Design the seat in a nitriding furnace's lid on which the circulating fan stands. The fan's shaft, up to 40 mm thick, passes down through it into the hot gas. Heights are from the top of the lid's dome, on the shaft's axis.

- The dome is 304 sheet, 8 mm thick, with a 340 mm opening.
- Under the opening, a shaft tube, 60.3 × 2.9 mm, four upright ribs and the lid's insulation all begin 25 mm below the datum.
- The fan's foot is flat, 330 mm across and 12 mm thick, and rests at the datum. It has eight 11 mm holes on a 290 mm circle, the first 22.5° from the line through the shaft and the lid's lifting column, and a spigot 89.9 mm across, 4 mm long.
- A silicone O-ring, 120 mm inside and 5 mm thick, seals the foot against ammonia at up to 5 kPa.
- The fan weighs about 85 kg; its motor's peak torque is 32 N m.
- The fan must lift off for service.

Forty are needed yearly.

This seat joins a thin dome to a heavy fan, and must be flat enough to seal gas. It is a 304 ring, 340 mm across to fill the dome's opening and 25 mm thick to reach the ribs and the shaft tube. Like the dome, it is stainless, so the two weld readily.

Welding pulls the ring out of flat. It is therefore rough-turned, welded in and stress-relieved, and only then are the top face, recess, groove and threads cut.

- **Centring:** a 90 mm recess takes the 89.9 mm spigot. It is 5 mm deep, so the 4 mm spigot never bottoms and the foot rests on the face.
- **Sealing:** the groove is 3.75 mm deep, which squeezes the 5 mm ring by a quarter. Its outer wall, 130 mm across, backs the ring against pressure from within.
- **Screws:** eight M10 holes stop at 17 mm. The 8 mm left beneath keeps the threads from opening into the lid.

The 54.5 mm bore matches the shaft tube's and clears the shaft by 7.25 mm all round.

The model, in build123d:

```python
"""Fan seat. z = 0 is its underside, 25 mm below the top of the dome; x points away from the lid's lifting column."""

from build123d import *

FAN_SEAT_D, FAN_SEAT_T, SHAFT_TUBE_D, SHAFT_TUBE_WALL = 340, 25, 60.3, 2.9
STAND_BOLT_R = 145
STAND_BOLTS = 8
STAND_PILOT = 90
SPIGOT_L = 4
STAND_THREAD_L = 17
SEAT_ORING = (120, 5)
STANDING = (Align.CENTER, Align.CENTER, Align.MIN)


def polar(angle, r=0, z=0, v=0):
    """At radius r and height z, v to the side, with x pointing outward."""
    return Rot(0, 0, angle) * Pos(r, v, z)


def circle_of(count, r, z=0, start=0):
    return [polar(start + k * 360 / count, r, z) for k in range(count)]


def boss(d, z0, z1, *places, mode=Mode.ADD):
    with Locations(*[place * Pos(0, 0, z0) for place in places or [Location()]]):
        Cylinder(d / 2, z1 - z0, align=STANDING, mode=mode)


def bore(d, z0, z1, *places):
    boss(d, z0, z1, *places, mode=Mode.SUBTRACT)


def about(width, middle=0):
    return middle - width / 2, middle + width / 2


def turn(*points, mode=Mode.ADD):
    """Revolves a half section of (radius, z) points about z."""
    with BuildSketch(Plane.XZ) as half:
        Polygon(*points, align=None)
    revolve(half.sketch, Axis.Z, mode=mode)


def groove(rs, zs):
    turn((rs[0], zs[0]), (rs[1], zs[0]), (rs[1], zs[1]), (rs[0], zs[1]), mode=Mode.SUBTRACT)


def lead_in(size, *rims):
    """Chamfers round edges about z, each given as (diameter, height)."""
    rounds = edges().filter_by(GeomType.CIRCLE)
    chamfer([edge for edge in rounds for d, z in rims if abs(2 * edge.radius - d) + (edge.arc_center - Vector(0, 0, z)).length < 0.005], size)


def oring_groove(size, z):
    """Radii and heights of a face groove that squeezes the ring by a quarter; pressure from within keeps the ring on its outer wall."""
    outer = size[0] / 2 + size[1]
    return (outer - 1.4 * size[1], outer), about(1.5 * size[1], z)


def ring(outside, inside, height):
    with BuildPart() as part:
        with BuildSketch():
            Circle(outside / 2)
            Circle(inside / 2, mode=Mode.SUBTRACT)
        extrude(amount=height)
    return part.part


STAND_HOLES = circle_of(STAND_BOLTS, STAND_BOLT_R, start=180 / STAND_BOLTS)

with BuildPart() as part:
    add(ring(FAN_SEAT_D, SHAFT_TUBE_D - 2 * SHAFT_TUBE_WALL, FAN_SEAT_T))
    bore(STAND_PILOT, FAN_SEAT_T - SPIGOT_L - 1, FAN_SEAT_T)
    lead_in(1, (STAND_PILOT, FAN_SEAT_T))
    groove(*oring_groove(SEAT_ORING, FAN_SEAT_T))
    bore(10, FAN_SEAT_T - STAND_THREAD_L, FAN_SEAT_T, *STAND_HOLES)

result = part.part
```
